Please design the upper half of a drone's front arm. It holds motor and rotor, and turns on the fuselage. Datum: rotor axis, x toward the hinge, z up from the underside of the pod.

A cover closes it from below at z 11.5, with 1.4 x 4 mm screws at 12.2 mm radius, ±39 degrees, and at x 49.1, where the cover's boss rises to z 13.1. At the hinge the cover has a spigot, 9.9 mm across, that reaches up to z 13.3 inside the arm and carries the lower bearing's side load into it. The motor, 8 x 16.5 mm, stands at x 10.05 from z 4.7 up, with leads at its top end. A 1.5 mm rotor shaft runs in two flanged bushes, 3 mm outside and 3 long. The wheel's hub ends at z 4.3 below them, and the propeller hub starts at z 24. The hinge is at x 64.1: the fuselage has a 7.8 mm bore there from z 20.5 up, and a plug 5.3 mm over its corners must pass through. Straight edges stop the arm, from 7.6 mm short of the hinge when open and 4.4 mm when folded. A hard landing puts 130 N sideways on the hinge; lift is 0.35 N. We need 400,000 a year.

Motor and both bushes must keep their distance for the gears to run, so one ABS moulding locates all three. It is open downward, with its roof at z 23.3 so that the upper bush's flange stays 0.2 mm below the propeller hub. A tower from the roof brings the lower bush to z 5, just over the wheel.

The motor pushes up into a seat that grips only near its top. Three crush ribs keep it upright, and a slit lets the seat spring and the leads out. A recess above the end cap gives them room to turn. Holes in the roof let in cooling air.

The beam's wall is 1.2 mm against 0.9 in the pod, because landing loads bend it. Two ribs of 1.8 mm back it up where it meets the stops, arched for the wires. The trunnion is 7.6 mm outside and 5.8 inside, so the plug passes. Three fingers locate the pod in its cover.

The model, in build123d:

```python
"""Front arm."""

import math
from bisect import bisect
from functools import cache
from build123d import *

WIDTH, LENGTH, HEIGHT = 270, 240, 55
ROTOR_R = 52.5
ROTOR_X, ROTOR_Y = WIDTH / 2 - ROTOR_R, LENGTH / 2 - ROTOR_R
WALL, DRAFT = 0.9, 1.0  # of the mouldings, where no other is named; the draft in degrees
DRUM_WALL = 1
PLAY = 0.2
GRIP = 0.04
SMALL_SCREW = (1.4, 4)
PILOT = 0.8  # pilot hole over screw diameter
MODULE = 0.3
PINION_TEETH = 12
GEAR_TEETH = 55
MOTOR_X = MODULE * (PINION_TEETH + GEAR_TEETH) / 2
MOTOR_D = 8
MOTOR_L = 16.5
MOTOR_Z = 4.7
LEAD_ROOM_D = 5.4
LEAD_ROOM_H = 0.9
BUSH_D = 3
BUSH_L = 2.6
BUSH_FLANGE_L = 0.5
TOWER_Z, TOWER_D = 5, 4.8
POD_R, POD_TOP, BELL_R, BELL_Z, ARM_SEAM = 10.4, 23.3, 9.2, 17, 11.5
HUMP = POD_TOP - 0.2  # top of the beam over the motor
POD_VENT_R, POD_VENT_D = 5.4, 2.2
BEAM_WALL, ROOT_RIBS, WIRE_SLOT, WIRE_SLOT_Z = 1.2, {8.8: 1.8, 5.8: 1.8}, 2.2, 14.2  # ribs where the arm meets its stops: place from the hinge, thickness
DRUM_R = 6
DRUM_TOP = 20.3
TRUNNION_D = 7.6
TRUNNION_BORE = 5.8
TRUNNION_L = 2
ARM_SCREW_BACK = 15
ARM_SCREW_Z = 11.9
EAR_R = 12.2
EAR_ANGLE = 39
EAR_W = 5
EAR_TOP = 15.8
FINGER_ANGLES, FINGER_W, FINGER_L = (110, 180, 250), 1.6, 2  # they reach from the pod into its cover
HUB_Z = POD_TOP + BUSH_FLANGE_L + PLAY
HUB_PLATE = 1.1
EYE_H = 1.8
EYE_PLAY = 0.15
CAP_Z = HUB_Z + HUB_PLATE + EYE_H + EYE_PLAY
SPINNER_H = 3.45
ARMS = {
    "front": dict(rotor=(ROTOR_X, -ROTOR_Y), hinge=(22.5, -45), base=HEIGHT - CAP_Z - SPINNER_H, folded=75, leg=(8.8, 5.8),
                  rows=[(3, 5.9, HUMP, 5), (15, 5.9, HUMP, 5.6), (26, 5.8, 19.4, 7.5), (38, 5.6, 18.8, 9.4), (50, 5.5, 19.4, 9.8), (66, 5.5, 20, 9.8)]),
    "rear": dict(rotor=(ROTOR_X, ROTOR_Y), hinge=(22, 26), base=3, folded=-80, leg=(6, 5.2),
                 rows=[(3, 5.9, HUMP, 4.6), (15, 5.9, HUMP, 5), (26, 5.5, 19.2, 6), (40, 5, 18.4, 7), (54, 4.7, 18.6, 7.6), (63, 4.5, 19, 9.7), (75, 4.5, 19.8, 9.8)]),
}
for _arm in ARMS.values():
    _dx, _dy = (r - h for r, h in zip(_arm["rotor"], _arm["hinge"]))
    _arm.update(length=math.hypot(_dx, _dy), open=math.degrees(math.atan2(_dy, _dx)))
    _arm.update(swing=_arm["folded"] - _arm["open"], tongue=(_arm["folded"] + _arm["open"]) / 2 + 180)
SEAT = 1.2
BOSS_D = 3
CUT = Mode.SUBTRACT
KEEP = Mode.INTERSECT
SIDES = (1, -1)


def slope(degrees):
    return math.tan(math.radians(degrees))


def polar(r, degrees, centre=(0, 0)):
    return centre[0] + r * math.cos(math.radians(degrees)), centre[1] + r * math.sin(math.radians(degrees))


def between(rows, s):
    """The row at s, on curves that pass through the given rows and never overshoot them."""
    k = min(max(bisect([r[0] for r in rows], s) - 1, 0), len(rows) - 2)
    rates = [[(v - u) / (b[0] - a[0]) for u, v in zip(a, b)] for a, b in zip(rows, rows[1:])]
    slopes = [rates[0], *([2 * p * q / (p + q) if p * q > 0 else 0 for p, q in zip(a, b)] for a, b in zip(rates, rates[1:])), rates[-1]]
    h = rows[k + 1][0] - rows[k][0]
    t = (s - rows[k][0]) / h
    return [(1 + 2 * t) * (1 - t) ** 2 * a + t * (1 - t) ** 2 * h * p + t * t * (3 - 2 * t) * b + t * t * (t - 1) * h * q
            for a, b, p, q in zip(rows[k], rows[k + 1], slopes[k], slopes[k + 1])]


def steps(first, last, count):
    return [first + (last - first) * k / (count - 1) for k in range(count)]


def across(rows, s, column, wall):
    """How far a wall reaches along one column of the rows, where that column runs at a slant."""
    return wall * math.hypot(1, between(rows, s + 0.5)[column] - between(rows, s - 0.5)[column])


def rounded(corners, legs):
    """A closed outline through the corners; one with a leg is rounded over that length each way."""
    corners, edges, ends = [Vector(c) for c in corners], [], []
    for k, (here, leg) in enumerate(zip(corners, legs)):
        ends.append([here + (other - here).normalized() * leg for other in (corners[k - 1], corners[(k + 1) % len(corners)])])
    for k, (here, leg) in enumerate(zip(corners, legs)):
        edges += [Edge.make_tangent_arc(ends[k][0], here - ends[k][0], ends[k][1])] if leg else []
        edges.append(Edge.make_line(ends[k][1], ends[(k + 1) % len(corners)][0]))
    return Wire(edges)


def grown(outline, by):
    """A counterclockwise polygon with its sides moved outward."""
    result = []
    for a, b, c in zip([outline[-1], *outline], outline, [*outline[1:], outline[0]]):
        m, n = (Vector(q[1] - p[1], p[0] - q[0]).normalized() for p, q in ((a, b), (b, c)))
        moved = Vector(b) + (m + n) * (by / (1 + m.dot(n)))
        result.append((moved.X, moved.Y))
    return result


def prism(outline, root, tip, draft=DRAFT, leg=0):
    """A drafted prism along z: it has the outline at its tip and grows toward its root."""
    if sum(a[0] * b[1] - b[0] * a[1] for a, b in zip(outline, [*outline[1:], outline[0]])) < 0:
        outline = outline[::-1]
    more = abs(root - tip) * slope(draft)
    return Solid.make_loft([rounded([(x, y, z) for x, y in grown(outline, by)], [leg and leg + by] * len(outline)) for z, by in ((root, more), (tip, 0))], ruled=True)


def pad(at, size, root, tip, draft=DRAFT, leg=0):
    """A drafted block about a spot, with that size at its tip."""
    return prism([(at[0] + i * size[0] / 2, at[1] + j * size[1] / 2) for i, j in ((-1, -1), (1, -1), (1, 1), (-1, 1))], root, tip, draft, leg)


def peg(at, d, root, tip, draft=DRAFT):
    """A drafted boss or core pin along z, with diameter d at its tip."""
    plane = Plane((*at, root), x_dir=(1, 0, 0), z_dir=(0, 0, tip - root))
    length = abs(tip - root)
    return Solid.make_cone(d / 2 + length * slope(draft), d / 2, length, plane) if draft else Solid.make_cylinder(d / 2, length, plane)


def turned(profile, legs=None, at=(0, 0)):
    """A body of revolution about an upright axis, from corners (r, z). Its seam looks to -x."""
    outline = rounded([(at[0] - r, at[1], z) for r, z in profile], legs or [0] * len(profile))
    return Solid.revolve(Face(outline), 360, Axis((*at, 0), (0, 0, 1)))


def trough(rows, first, last, rim, leg, wall=0.0, lean=4, count=32):
    """A smooth channel along x, open at the height rim, from rows (x, half width, height of the closed side). With wall: the room in it."""
    sections = []
    for x in steps(first, last, count):
        _, half, far = between(rows, x)
        way = math.copysign(1, far - rim)
        half, far, past = half - across(rows, x, 1, wall), far - way * across(rows, x, 2, wall), rim - 2 * way
        near, narrow = half + 2 * slope(lean), half - abs(far - rim) * slope(lean)
        sections.append(rounded([(x, near, past), (x, narrow, far), (x, -narrow, far), (x, -near, past)], [0, leg - wall, leg - wall, 0]))
    return Solid.make_loft(sections)


def slab(low, high, reach=200):
    return Solid.make_box(2 * reach, 2 * reach, high - low, Plane((-reach, -reach, low)))


def ears(tip, draft):
    """The two screw lugs of a pod, from beyond the seam to that height."""
    half = EAR_W / 2 - abs(tip - ARM_SEAM) * slope(draft)
    ear = pad((EAR_R - 1.5, 0), (2 * half + 3, 2 * half), ARM_SEAM + math.copysign(1, ARM_SEAM - tip), tip, draft, 0.75 * half)
    return [ear.rotate(Axis.Z, side * EAR_ANGLE) for side in SIDES]


@cache
def arm_body(kind, wall=0.0):
    arm, r, bell, top = ARMS[kind], POD_R - wall, BELL_R - wall, POD_TOP - 1.2 * wall
    beam = trough([row[:3] for row in arm["rows"]], 3, arm["length"], ARM_SEAM, 2.2, wall * BEAM_WALL / WALL)
    pod = turned([(0, ARM_SEAM - 3), (r + 0.1, ARM_SEAM - 3), (r - 0.2, BELL_Z - 0.8 - wall / 2), (bell, BELL_Z - wall / 2), (bell - 0.3, top), (0, top)], [0, 0, 0, 0, 1.8 - wall, 0])
    less = wall * DRUM_WALL / WALL
    drum = turned([(0, ARM_SEAM - 3), (DRUM_R + 0.06 - less, ARM_SEAM - 3), (DRUM_R - 0.18 - less, DRUM_TOP - less), (0, DRUM_TOP - less)], at=(arm["length"], 0))
    return beam.fuse(pod, drum)


def pilots(spots, mouth, way, screw, seat=SEAT, spare=0.6):
    """Blind holes for thread-forming screws, each with a lead-in, and deeper than the screw's tip by spare."""
    r, depth = PILOT * screw[0] / 2, screw[1] - seat + spare
    return [turned([(0, mouth - way * 0.1), (r + 0.3, mouth - way * 0.1), (r, mouth + way * 0.2), (r - depth * slope(0.6), mouth + way * depth), (0, mouth + way * depth)], at=at) for at in spots]


def root_screw(kind):
    return ARMS[kind]["length"] - ARM_SCREW_BACK, 0


def arm_screws(kind):
    """Spots of the cover's three screws, and the heights at which their heads bear."""
    return [*((polar(EAR_R, side * EAR_ANGLE), ARM_SEAM - SEAT) for side in SIDES), (root_screw(kind), ARM_SCREW_Z)]


kind = "front"

arm, roof, hinge = ARMS[kind], POD_TOP - WALL / 2, (ARMS[kind]["length"], 0)
motor_r, motor_top, seat = (MOTOR_D - 2 * GRIP) / 2, MOTOR_Z + MOTOR_L, (BUSH_D - GRIP) / 2
slot = [(0, y * (WIRE_SLOT / 2 + more), z) for y, more, z in ((1, 0.1, ARM_SEAM - 1), (1, 0, WIRE_SLOT_Z), (-1, 0, WIRE_SLOT_Z), (-1, 0.1, ARM_SEAM - 1))]
arch = Solid.extrude(Face(rounded(slot, [0, WIRE_SLOT / 2 - 0.1, WIRE_SLOT / 2 - 0.1, 0])), (arm["length"], 0, 0))
inside = [  # motor seat, screw boss and ribs
    peg((MOTOR_X, 0), MOTOR_D + 2.2, POD_TOP, ARM_SEAM, 0.6),
    peg(root_screw(kind), BOSS_D, POD_TOP, ARM_SCREW_Z + SEAT, 0.6),
    pad((root_screw(kind)[0] + 1, 0), (10, 1), POD_TOP, WIRE_SLOT_Z + 1.2, 0.6),
    *(pad((hinge[0] - back, 0), (thick, 14), POD_TOP, ARM_SEAM + 0.1, 0.6) - arch for back, thick in ROOT_RIBS.items()),
    pad((0, 0), (1, 2 * POD_R), POD_TOP, BELL_Z + 1, 0.6)]
with BuildPart() as part:
    add(arm_body(kind))
    add(ears(EAR_TOP, 7))
    add(slab(ARM_SEAM, HEIGHT), mode=KEEP)
    add(arm_body(kind, WALL), mode=CUT)
    add([feature & arm_body(kind, WALL / 2) for feature in inside])
    inner, outer = POD_R - 2 * WALL - 0.3, POD_R - WALL - 0.1
    finger = [(inner - 0.2, BELL_Z + 0.5), (inner, ARM_SEAM - FINGER_L), (outer - 0.3, ARM_SEAM - FINGER_L), (outer, ARM_SEAM - FINGER_L + 0.6), (outer + 0.03, ARM_SEAM),
              (outer + 0.5, ARM_SEAM), (outer + 0.3, BELL_Z - 1.2), (inner + 0.3, BELL_Z + 0.5)]
    finger = Solid.extrude(Face(Wire.make_polygon([(x, -FINGER_W, z) for x, z in finger])), (0, 2 * FINGER_W, 0)) & pad((POD_R, 0), (POD_R, FINGER_W), POD_TOP, ARM_SEAM - FINGER_L, 0.6)
    add([finger.rotate(Axis.Z, turn) for turn in FINGER_ANGLES])
    add(peg((0, 0), TOWER_D, roof, TOWER_Z, 0.6))
    r, top = TRUNNION_D / 2, DRUM_TOP + TRUNNION_L
    add(turned([(0, DRUM_TOP - 0.5), (r, DRUM_TOP - 0.5), (r, top - 0.3), (r - 0.3, top), (0, top)], at=hinge))
    add(peg(hinge, TRUNNION_BORE, top + 1, DRUM_TOP - 2, 0), mode=CUT)
    add(turned([(0, TOWER_Z - 1), (seat, TOWER_Z - 1), (seat, TOWER_Z + BUSH_L), (seat - 0.15, TOWER_Z + BUSH_L), (seat - 0.35, POD_TOP - BUSH_L),
                (seat, POD_TOP - BUSH_L), (seat, POD_TOP + 1), (0, POD_TOP + 1)]), mode=CUT)
    add(turned([(0, ARM_SEAM - 1), (motor_r + 0.3, ARM_SEAM - 1), (motor_r + 0.3, ARM_SEAM), (motor_r + 0.18, ARM_SEAM + 0.3), (motor_r + 0.1, motor_top - 3),
                (motor_r, motor_top - 2.8), (motor_r, motor_top), (0, motor_top)], at=(MOTOR_X, 0)), mode=CUT)
    add([turned([(0, ARM_SEAM + 0.2), (0.2, ARM_SEAM + 0.2), (0.45, ARM_SEAM + 0.9), (0.51, motor_top - 3.1), (0, motor_top - 3.1)], at=polar(motor_r + 0.47, turn, (MOTOR_X, 0)))
         for turn in (60, 180, 300)])  # crush ribs keep the motor upright
    add(peg((MOTOR_X, 0), LEAD_ROOM_D, motor_top - 1, motor_top + LEAD_ROOM_H), mode=CUT)  # the can stops on its rim, and the leads leave its end cap here
    add(pad((MOTOR_X + 3.2, 0), (4.8, 2.6), ARM_SEAM - 1, motor_top + LEAD_ROOM_H), mode=CUT)  # their way down into the beam; so slit, the seat springs
    add([pilot for at, head in arm_screws(kind) for pilot in pilots([at], head + SEAT, 1, SMALL_SCREW)], mode=CUT)
    with BuildSketch(Plane.XY.offset(POD_TOP)):
        with PolarLocations(POD_VENT_R, 5, start_angle=60, angular_range=300):
            Circle(POD_VENT_D / 2)
    extrude(amount=-1.5 * WALL, mode=CUT)

result = part.part
```
